A pair of these stiffens the shelf under the lifting ram of a pallet stacker's mast. Datum: the corner where the shelf's top meets the upright bar behind it.

- The shelf runs 70 mm out from the bar. The bar rises 187 mm above it.
- The ram, 75 mm in diameter, stands 44 mm out from the bar. The two pieces stand 55 mm to either side of its axis.
- The ram pushes down with up to 50 kN, at the relief valve's pressure.
- Its oil port faces one side, 25 mm above the shelf. A fitting 22 mm over its corners is screwed in from outside.
- A moving lug passes 76 mm out from the bar.
- Bar and shelf are structural steel, welded and then powder coated.
- 600 a year.

Half the ram's push, 25 kN at 44 mm from the bar, gives each piece 1.1 kN m to carry into the bar. A flat plate on edge does that best. This one is laser cut from 10 mm S355, which welds to its neighbours.

It runs 167 mm up the bar, where the moment is largest: 1.1 kN m on 10 x 167² / 6 = 46,500 mm3 is 24 MPa. At the shelf's edge 55 mm of height is enough, so the outer side slopes back. The foot covers the shelf's full 70 mm and stays 6 mm clear of the moving lug.

A 28 mm hole level with the port lets the fitting through with 3 mm round its corners. Only one side needs it, but with the hole in both there is one part to cut and no wrong side to weld it on.

The part in CadQuery (millimetres):

```python
"""Shelf gusset. The corner of shelf and bar lies at x = 24, z = 98; x runs out from the bar, z up, and y = 0 is the middle of the plate."""

import cadquery as cq

STAGE_GAP = 4  # from x = 0 to the back of the bar
FOOT_SHELF_TOP = 98
SHELF_BACK = 94
LOW_BAR_T = 20
LOW_BAR_Z = (125, 285)
FREE_RAM_X = 68
RAM_PORT_Z = 25
GUSSET_T = 10

x0 = STAGE_GAP + LOW_BAR_T
result = (
    cq.Workplane("XZ", origin=(0, GUSSET_T / 2, 0))
    .polyline([
        (x0, FOOT_SHELF_TOP),
        (SHELF_BACK, FOOT_SHELF_TOP),
        (SHELF_BACK, FOOT_SHELF_TOP + 55),
        (x0 + 12, LOW_BAR_Z[1] - 20),
        (x0, LOW_BAR_Z[1] - 20),
    ])
    .close()
    .moveTo(FREE_RAM_X, FOOT_SHELF_TOP + RAM_PORT_Z)
    .circle(28 / 2)
    .extrude(GUSSET_T)
)
```
